Each of a mower's two ultrasonic sensors needs a front plate that holds the transducer in its rubber sleeve and closes the housing behind. Datum: the transducer's axis, where it meets the housing's front edge. Sizes in mm, forward positive.

- Housing: a bonding edge 2 wide; half width 20 at the axis, 9 near its top, 16 up. Below the axis its sides run almost straight down to the cover, which lies 11 under the axis on the mower's outer side and 5 on the inner. A gate stub stands on this edge 14.7 above the axis.
- Below the housing the plate also closes a channel in the cover. Its floor is 23 under the axis and 26 wide, and its walls lean out by 18 degrees.
- Rubber sleeve: 20.5 across when free, from +3.5 back to -9.5, pushed in from behind.
- Transducer: 16 across, its face at +3. The plate mustn't touch it.
- Rain, sun, knocks from twigs.
- 80,000 a year.

One plate has to fill two openings, the housing above and the channel below. Its outline therefore follows both: 12.6 mm half width at the foot, 19.8 at the axis and 9 at the top. It ends 0.2 mm above the channel's floor. I mould it in ASA for the sun, 2.5 mm thick.

On the mower's outer side the outline has an ear, 19.8 mm half width down to 10.8 mm under the axis, which is 0.2 mm above the cover. Without it the plate would already narrow there with the channel and leave a three-cornered hole into the housing, 2 mm wide at the cover and nearly 6 mm high. On the inner side the higher cover leaves no room for an ear, so there is a left and a right plate, 40,000 a year of each. The model is the left one; the right one is its mirror image.

A tube 24 mm across reaches 7 mm back and holds the sleeve. Its bore narrows to 19.94 mm, where it squeezes the rubber by 0.28 mm all round, and a flared mouth at the back lets the sleeve in. At the front a lip with a 17.6 mm opening stops the sleeve, yet stays 0.8 mm clear of the transducer's edge. From there the opening widens forward, and a raised ring surrounds it, 5 mm ahead of the bonding plane.

The ring's section starts at 8 mm radius, so that the last cut leaves the lip, which reaches 1.2 mm in over the rubber and is 1.5 mm thick. If the section started at 10 mm, the hole would be 20 mm wide right to the front and nothing would stop the sleeve from being pushed through.

A pocket 0.6 mm deep in the back takes the housing's gate stub, so the plate still lies flat on the edge.

The model, in build123d:

```python
"""Left pod face; the right one is its mirror image. z points forward and +x to the mower's left; its back lies on z = 0."""

import math
from build123d import *

WALL = 2.5
POD_Z = 178
POD_GATE = 192.7
POD_FACE = [(0, -22.8, 0), (12.6, -22.8, 2), (19.8, -0.5, 6), (9, 16.5, 6)]  # about the transducer
POD_EAR = [(16.4, -10.8, 0.5), (19.8, -10.8, 1)]  # shuts the housing down to the cover on the mower's outer side
SLEEVE_D = 20
SLEEVE_FRONT = 3.5


def tan(degrees):
    return math.tan(math.radians(degrees))


def whole(half):
    """A symmetric outline of corners (x, y, radius) from its +x half."""
    keep = [p for p in half if p[0] or p[2]]
    return keep + [(-x, y, r) for x, y, r in reversed(keep) if x]


def oblong(wide, long, radius, x=0, y=0):
    return [(x + a * wide / 2, y + b * long / 2, radius) for a, b in ((1, -1), (1, 1), (-1, 1), (-1, -1))]


def inset(corners, by):
    """The outline moved inward, by one distance or by one for each side."""
    n = len(corners)
    by = by if isinstance(by, list) else [by] * n
    turn = math.copysign(1, sum(a[0] * b[1] - a[1] * b[0] for a, b in zip(corners, corners[1:] + corners[:1])))
    ways = [Vector(b[0] - a[0], b[1] - a[1]).normalized() for a, b in zip(corners, corners[1:] + corners[:1])]
    out = []
    for k, (x, y, r) in enumerate(corners):
        u, v = ways[k - 1], ways[k]
        bend = u.cross(v).Z
        move = (v * by[k - 1] - u * by[k]) * (turn / bend) if abs(bend) > 1e-9 else Vector(-v.Y, v.X) * turn * by[k]
        out.append((x + move.X, y + move.Y, r and max(r - math.copysign(1, bend) * turn * (by[k - 1] + by[k]) / 2, 0.4)))
    return out


def rounded(corners, place, blend=False):
    """A closed wire through the corners, each with its radius; with blend, the number is the length of a soft blend."""
    points, runs = [place(x, y) for x, y, _ in corners], []
    for k, p in enumerate(points):
        u, v, r = (points[k - 1] - p).normalized(), (points[(k + 1) % len(points)] - p).normalized(), corners[k][2]
        half = math.radians(u.get_angle(v)) / 2
        back = r if blend or not r else r / math.tan(half)
        a, b = p + u * back, p + v * back
        runs.append((a, b, r and (Edge.make_bezier(a, p, b) if blend else Edge.make_three_point_arc(a, p + (u + v).normalized() * (r / math.sin(half) - r), b))))
    edges = []
    for (_, end, curve), (start, _, _) in zip(runs, runs[1:] + runs[:1]):
        edges += [curve] * bool(curve) + [Edge.make_line(end, start)] * ((end - start).length > 1e-6)
    return Wire(edges)


def level(corners, z, on=Plane.XY):
    return rounded(corners, lambda x, y: on.from_local_coords((x, y, z)))


FRONT = Plane.XZ  # outlines in x and z, heights along -y
CUT = Mode.SUBTRACT


def prism(corners, z0, z1, draft=1.0, on=Plane.XY, mode=Mode.ADD):
    """An outline at height z0, extruded to z1; it narrows that way by the draft."""
    if draft:
        solid = Solid.make_loft([level(corners, z0, on), level(inset(corners, abs(z1 - z0) * tan(draft)), z1, on)], ruled=True)
    else:
        solid = Solid.extrude(Face(level(corners, z0, on)), on.z_dir * (z1 - z0))
    add(solid, mode=mode)


def post(d, z0, z1, draft=0.0, at=(0, 0), on=Plane.XY, mode=Mode.ADD):
    """A round of diameter d at height z0, extruded to z1, at one place or at several; it narrows that way by the draft."""
    high = abs(z1 - z0)
    feet = [Plane(on.from_local_coords((*p, z0)), on.x_dir, on.z_dir * math.copysign(1, z1 - z0)) for p in (at if isinstance(at, list) else [at])]
    add([Solid.make_cone(d / 2, d / 2 - high * tan(draft), high, f) if draft else Solid.make_cylinder(d / 2, high, f) for f in feet], mode=mode)


def turned(*corners, mode=Mode.ADD):
    """A section of corners (radius, z) or (radius, z, fillet), revolved about z."""
    add(Solid.revolve(Face(level([(*p, 0)[:3] for p in corners], 0, FRONT)), 360, Axis.Z), mode=mode)


foot, *others = whole(POD_FACE)
with BuildPart() as face:
    prism([foot, *POD_EAR, *others], 0, WALL, 12)
    turned((SLEEVE_D / 2 - 2, 0), (SLEEVE_D / 2 + 4, 0), (SLEEVE_D / 2 + 4, WALL), (SLEEVE_D / 2 + 2.5, 5, 0.6), (SLEEVE_D / 2 - 2, 5))  # the last cut leaves its lip before the sleeve
    post(SLEEVE_D + 4, 0, -7, 1)
    prism(oblong(5, 2, 0.5, 0, POD_GATE - POD_Z + 0.2), 0, 0.6, 5, mode=CUT)  # room for the mark of the pod's gate
    turned((0, -7), (SLEEVE_D / 2 + 0.4, -7), (SLEEVE_D / 2 + 0.1, -6.5), (SLEEVE_D / 2 - 0.03, 0.5), (SLEEVE_D / 2 - 0.03, SLEEVE_FRONT), (SLEEVE_D / 2 - 1.2, SLEEVE_FRONT), (SLEEVE_D / 2 - 0.6, 5), (0, 5), mode=CUT)

result = face.part
```
